- Anchors one end of the strap that holds a 5 L water tank in a vehicle's hull.
- Datum: tank's middle, on the hull floor. The floor is 3 mm steel and can be welded.
- The tank is 160 mm wide, so its side stands at 80 mm.
- The strap is 2 mm thick and 30 mm wide. Its foot lies 10 mm above the floor, has a 9 mm hole at 106 mm and ends at 120 mm.
- The screw is M8 × 10 and must not touch the floor.
- Load: 5.7 kg of tank and water, at 3 g on rough ground; about 85 N at each end.
- Wet surroundings.
- Two per vehicle, 120 a year.

The load is only 85 N, so thread length and access for welding decide the shape, not strength. A 40 mm length of 30 × 10 flat bar in S235 needs one saw cut and one hole, and welds to a steel floor.

The 10 mm thickness brings the strap's foot to its height. Through the 2 mm strap, the screw reaches 8 mm into the M8 thread and stops 2 mm above the floor. The floor itself is too thin to hold that thread.

Centred at 106 mm, the 30 mm width runs from 91 to 121 mm. It supports the strap to its end and leaves 11 mm beside the tank. The 40 mm length shows 5 mm on each side of the strap. Paint after welding protects it, with the thread masked.

The part in build123d (millimetres):

```python
"""Tank rail. The origin is the middle of its underside, on the floor, 106 mm from the tank's middle along x."""

from build123d import *

RAIL_T = 10
RAIL_W = 30
TANK_RAIL_L = 40


def discs(points, d, plane=Plane.XY):
    with BuildSketch(plane) as sketch:
        with Locations(*points):
            Circle(d / 2)
    return sketch.sketch


def pad(w, h, radius, plane=Plane.XY, points=((0, 0),)):
    with BuildSketch(plane) as sketch:
        with Locations(*points):
            RectangleRounded(w, h, radius) if radius else Rectangle(w, h)
    return sketch.sketch


def level(z):
    return Plane.XY.offset(z)


def drill(plane, points, d, depth):
    extrude(discs(points, d, plane), -depth, mode=Mode.SUBTRACT)


with BuildPart() as rail:
    extrude(pad(RAIL_W, TANK_RAIL_L, 0), RAIL_T)
    drill(level(RAIL_T), [(0, 0)], 8, RAIL_T)

result = rail.part
```
